- The visible outer shell of a tin robot's right arm; it covers a flat steel plate, 0.5 mm thick, that carries the load.
- Datum: the shoulder axis, on the plate's outer face. The hand's centre is 34.8 mm away, and the elbow hangs below the line between them.
- It must cover a 3.6 mm rivet head at the shoulder and a 2.6 mm one at the hand, each 0.35 mm high.
- Behind the plate, a drumstick 2.6 mm thick stands at the hand's centre, on a collar 3 mm wide, and tilts up by 10°.
- The arm is lifted 9° and dropped twice a second, so it should be light. People may lift the robot by the hand with 2 N.
- A winding key, 4.8 mm thick, passes 11.5 mm from the shoulder axis. Its wings turn 7.1 mm outside the plate's outer face.
- The plate can be cut to suit the shell. No soldering or screws. 50,000 a year.

A light cover with a rounded look points to a drawn shell: DC01 sheet, 0.25 mm, painted after forming. Shoulder, elbow and hand are discs of 16.2, 13 and 13 mm, joined by links 9.2 and 8.4 mm wide. The shoulder's 8.1 mm radius leaves 1.0 mm to the key.

The shoulder is 6 mm high, 1.1 mm inside the wings' path, and covers the rivet heads easily. The links and the hand are lower, at 4.5 mm, so shoulder and elbow stand out as discs. The walls' upper edges have 1.2 mm radii and the inner corners beside the links 0.6 mm, which helps the sheet flow. The raised discs stand up to 1.5 mm above the links, and over a sharp inner corner at their feet the sheet could tear: it needs a radius of at least 0.3 mm there. So they are 12.6 and 9.4 mm wide, 1.8 mm inside the walls, which leaves room for a radius of 0.4 mm right round each foot. Their upper edges have 0.65 mm. The hand has no raised disc, as its notch leaves too little flat for one.

A notch 4 mm wide turns the hand into a claw. Three tabs, 2.4 mm wide, go through the plate at shoulder, elbow and notch. The first two are folded flat behind it; the third is only leaned over by 35°, as the drumstick is in its way. Spread along the arm like this, they make shell and plate bend together when the hand is pulled.

The third tab's tip stands 2.1 mm out behind the plate, where people take hold of the hand, and a square one could scratch them. So the tip's corners are rounded to 1 mm, and its edges are deburred before the shell is painted.

CAD program (CadQuery, mm):

```python
"""Right arm."""

from math import atan2, cos, degrees, radians, sin, tan
import cadquery as cq


def polar(r, angle):
    return r * cos(radians(angle)), r * sin(radians(angle))


TIN = 0.25  # sheet of the shell
PLATE = 0.5  # the flat plate that the shell covers
TAB_W = 2.4
ARM_REACH = 34.8
UPPER_ARM = 21.4
ELBOW_DROP = 35
SHOULDER_D, ELBOW_D, HAND_D, UPPER_W, FORE_W = 16.2, 13, 13, 9.2, 8.4
SHOULDER_H = 6
ELBOW_H = 5.7
LINK_H = 4.5  # the hand's height too
JOINT_LEDGE = 1.8  # from the wall of shoulder and elbow in to their raised discs
JOINT_R = 0.4  # inner bend radius at the foot and the top of a raised disc
ARM_R = 1.2
ARM_ROOT_R = 0.6
ARM_TAB_LAP = 1.3
CLAW_DEEP, CLAW_SPREAD, CLAW_R, CLAW_ROOT_R, CLAW_TAB_L, CLAW_TAB_LEAN = 3.25, 42, 1.4, 0.5, 2.4, 35
CLAW_TAB_R = 1  # corners of the third tab's tip
ELBOW, HAND = polar(UPPER_ARM, -ELBOW_DROP), (ARM_REACH, 0)
FOREARM = degrees(atan2(-ELBOW[1], ARM_REACH - ELBOW[0]))
JOINTS = [((0, 0), SHOULDER_D, SHOULDER_H), (ELBOW, ELBOW_D, ELBOW_H)]  # centre, diameter, height
ARM_TABS = [((0, 0), SHOULDER_D / 2, 110), (ELBOW, ELBOW_D / 2, -90), (HAND, CLAW_DEEP, FOREARM)]  # centre, radius, direction
HAND_PLANE = cq.Plane((*HAND, 0), (*polar(1, FOREARM), 0), (0, 0, 1))


def tab(centre, radius, angle, knee, lean, length, t=TIN):
    """The section of a tab: from its root in the wall it goes down to its knee, and there it leans over toward the centre."""
    x, y = polar(radius - t, angle)
    plane = cq.Plane((centre[0] + x, centre[1] + y, 0), (0, 0, -1), (*polar(1, angle + 90), 0))
    c, s = polar(1, lean)
    inner, outer = t / 2, 1.5 * t  # bend radii
    bend = knee - outer * tan(radians(lean / 2))
    return (
        cq.Workplane(plane)
        .moveTo(0, -t)
        .lineTo(bend, -t)
        .tangentArcPoint((bend + outer * s, inner - outer * c), relative=False)
        .lineTo(knee + length * c, length * s - t)
        .line(-t * s, t * c)
        .lineTo(bend + inner * s, inner - inner * c)
        .tangentArcPoint((bend, 0), relative=False)
        .lineTo(0, 0)
        .close()
    )


def claw(inset):
    """The hand: a disc with a notch between two round fingers."""
    r, finger = HAND_D / 2 - inset, polar(HAND_D / 2 - CLAW_R, CLAW_SPREAD)
    y, floor = finger[1] - CLAW_R + inset, CLAW_DEEP - inset
    root = CLAW_ROOT_R + inset
    return (
        cq.Workplane(HAND_PLANE)
        .moveTo(*polar(r, CLAW_SPREAD))
        .threePointArc((-r, 0), polar(r, -CLAW_SPREAD))
        .tangentArcPoint((finger[0], -y), relative=False)
        .lineTo(floor + root, -y)
        .tangentArcPoint((floor, root - y), relative=False)
        .lineTo(floor, y - root)
        .tangentArcPoint((floor + root, y), relative=False)
        .lineTo(finger[0], y)
        .tangentArcPoint(polar(r, CLAW_SPREAD), relative=False)
        .close()
    )


def arm_form(inset):
    """The outside or inside of the right arm's shell."""
    top = LINK_H - inset
    form = claw(inset).extrude(top)
    for (centre, d, _), end, width in zip(JOINTS, (ELBOW, HAND), (UPPER_W, FORE_W)):
        run = cq.Vector(*end, 0) - cq.Vector(*centre, 0)
        plane = cq.Plane((*centre, 0), run, (0, 0, 1))
        disc = cq.Workplane(plane).circle(d / 2 - inset).extrude(top)
        link = cq.Workplane(plane).center(run.Length / 2, 0).rect(run.Length, width - 2 * inset).extrude(top)
        form = form.union(disc).union(link)
    # the roots of upper arm and forearm, all behind the middle of the hand
    form = form.edges("|Z").filter(lambda e: HAND_PLANE.toLocalCoords(e.Center()).x < 0).fillet(ARM_ROOT_R + inset)
    form = form.faces(">Z").edges().fillet(ARM_R - inset)
    for centre, d, height in JOINTS:  # a raised disc on the flat of each, rounded at its top and its foot
        r = d / 2 - JOINT_LEDGE - inset
        form = form.union(cq.Workplane("XY", origin=(*centre, 0)).circle(r).extrude(height - inset))
        for z, bend in ((height, JOINT_R + TIN - inset), (LINK_H, JOINT_R + inset)):
            form = (
                form.edges("%CIRCLE")
                .filter(lambda e: abs(e.radius() - r) + abs(e.Center().z - z + inset) < 1e-4)
                .fillet(bend)
            )
    return form


arm = arm_form(0).cut(arm_form(TIN))

for centre, radius, angle in ARM_TABS[:2]:
    arc = degrees(TAB_W / radius)
    section = tab(centre, radius, angle - arc / 2, PLATE + TIN, 90, ARM_TAB_LAP + TIN)
    arm = arm.union(section.revolve(arc, (0, radius - TIN, 0), (-1, radius - TIN, 0)))

# the third tab lies between the fingers, and leans toward the stick
claw_tab = tab(*ARM_TABS[2], PLATE + TIN / 2, CLAW_TAB_LEAN, CLAW_TAB_L).extrude(TAB_W / 2, both=True)
# people take hold here: the tip's corners are round, and its edges are deburred before painting
claw_tab = claw_tab.faces("<Z").edges().filter(lambda e: e.Length() < 1.1 * TIN).fillet(CLAW_TAB_R)

result = arm.union(claw_tab)
```
